Four identical arms carry a folding rack's frame from the wall, 12,000 a year. Each swings 84° between a wall pivot and an upright pivot 488.95 mm away.

Taking the wall pivot as datum:

- The upright end runs in a plane 38.1 mm further inward than the wall end.
- Both pivots use a bush with a 29 mm shank. Between its flange and the thrust washer there is 6.8 mm, of which the arm needs some end play.
- The wall is 40 mm from the wall pivot. The wall bracket's 6 mm plate lies against it behind the arm, and turns with an 8 mm inside radius into an ear 2 mm outside the arm. The pivot's M16 bolt runs through 17 mm holes in the ear and in the spacer that the bush turns on.
- A gas spring's mounting plate sits on the outer face, 208.9 mm along, on two M6 screws 40 mm apart across the arm. The spring pushes 740 N along the arm, 19 mm off that face.
- Folded, a 12 mm lock pin passes through the arm into a 17 mm hole in the upright, 152.4 mm back from the upright pivot and 7.2 mm to one side, which differs left and right.

The arm carries 500 N end to end. Damp garage.

A flat strip with two opposite bends does this without any welded bearing housing. I use 6 mm S235 plate, laser cut, chamfered at the wall end, bent and powder coated. It leaves 0.8 mm of end play, or 0.64 mm once both faces are painted.

The strip is 60 mm wide with round ends, so at the pivot it clears the bracket's plate by 4 mm, but a square edge would clear the bend into the ear by only 0.8 mm. The bolt's slack can shift the pivot 1 mm toward the wall, and with the end play taken up too, that edge would overlap the bend by some 0.2 mm. So the outer edge has a 1 mm chamfer round the wall end and along both sides to 35 mm past the pivot, which leaves over 0.3 mm there. The pivot holes are 29.2 mm, which the coat closes to a snug fit on the bush. The crank runs at 50° and ends 41 mm short of the upright pivot, keeping that hole clear of the bending die.

The lock opening is a 26 × 23 mm slot on the centre line. With the play in the upright's hole, the pin can sit 8 mm to either side, so one arm serves left and right. The weakest section is beside a pivot hole, where 30.8 mm of plate remains, less the chamfer at the wall end: (500 × 38.1 + 740 × 22) / 181 is about 195 N/mm² at worst.

CAD program (CadQuery, mm):

```python
"""Arm."""

from math import acos, degrees, radians, sqrt, tan
import cadquery as cq

INCH = 25.4
TUBE = 3 * INCH
SIDE_ROW = [k * INCH for k in (*range(7, 68, 6), *range(70, 89, 3))]
SIDE_PITCH = SIDE_ROW[1] - SIDE_ROW[0]
BUFFER_H = 19
PLATE, BEND_R, STRAP_W = 6, 8, 60
ARM_L = 19.25 * INCH
CRANK, CRANK_ANGLE = 1.5 * INCH, 50
CRANK_AT = 41  # keeps the pivot hole outside the brake's die
LOCK_SLOT = 26, 23
ARM_HOLE = 29.2
STAND_OFF = 40
ANCHOR = cq.Vector(24, -53)
STOWED = degrees(acos((PLATE + BUFFER_H + TUBE / 2 - STAND_OFF) / ARM_L))
SPRING_L = 265
SPRING_SPARE = 3  # stroke left when stowed
ANCHOR_STOWED = (cq.Location((0, 0, 0), (0, 0, 1), -STOWED) * cq.Location(ANCHOR)).toTuple()[0]  # as seen from the raised arm
SPRING_AT = ANCHOR_STOWED[0] + sqrt((SPRING_L - SPRING_SPARE)**2 - ANCHOR_STOWED[1]**2)  # the stud on the arm, from the wall pivot
SCREW_HOLE = 6.6
SCREW_PITCH = 40
EDGE_CHAMFER, CHAMFER_TO = 1, 35  # keeps the wall end off the bracket's bend; runs this far past the pivot
# runs past both ends, which the outline trims round
ARM_LINE = [(-STRAP_W, -PLATE / 2), (ARM_L - CRANK_AT - CRANK / tan(radians(CRANK_ANGLE)), -PLATE / 2),
            (ARM_L - CRANK_AT, -PLATE / 2 - CRANK), (ARM_L + STRAP_W, -PLATE / 2 - CRANK)]


def bent_plate(line, thickness=PLATE, radius=BEND_R):
    """A cranked plate, drawn on edge and rounded at its two bends."""
    mitre = thickness / 2 * tan(radians(CRANK_ANGLE / 2))
    top = [(x + mitre, z + thickness / 2) for x, z in line]
    bottom = [(x - mitre, z - thickness / 2) for x, z in line]
    plate = cq.Workplane("XZ").polyline(top + bottom[::-1]).close().extrude(STRAP_W, both=True)
    for (x, z), r in ((top[1], radius + thickness), (bottom[1], radius),
                      (top[2], radius), (bottom[2], radius + thickness)):
        plate = plate.edges("|Y").edges(cq.selectors.NearestToPointSelector((x, 0, z))).fillet(r)
    return plate


def arm_outline(centres, depth):
    """An arm seen from the side, from its wall pivot, with the outer edge chamfered there."""
    outline = cq.Workplane("XY").center(centres / 2, 0).slot2D(centres + STRAP_W, STRAP_W).extrude(depth)
    square_edged = cq.Workplane("XY").center((CHAMFER_TO + centres) / 2, 0).rect(centres - CHAMFER_TO, STRAP_W).extrude(depth)
    outline = outline.faces(">Z").chamfer(EDGE_CHAMFER).union(square_edged)
    holes = (
        cq.Workplane("XY")
        .pushPoints([(0, 0), (centres, 0)]).circle(ARM_HOLE / 2).extrude(depth)
        .pushPoints([(ARM_L - SIDE_PITCH, 0)]).slot2D(*LOCK_SLOT).extrude(depth)
        .pushPoints([(SPRING_AT, -SCREW_PITCH / 2), (SPRING_AT, SCREW_PITCH / 2)])
        .circle(SCREW_HOLE / 2).extrude(depth)
    )
    return outline.cut(holes)


arm = bent_plate(ARM_LINE).intersect(arm_outline(ARM_L, -CRANK - PLATE))

result = arm
```
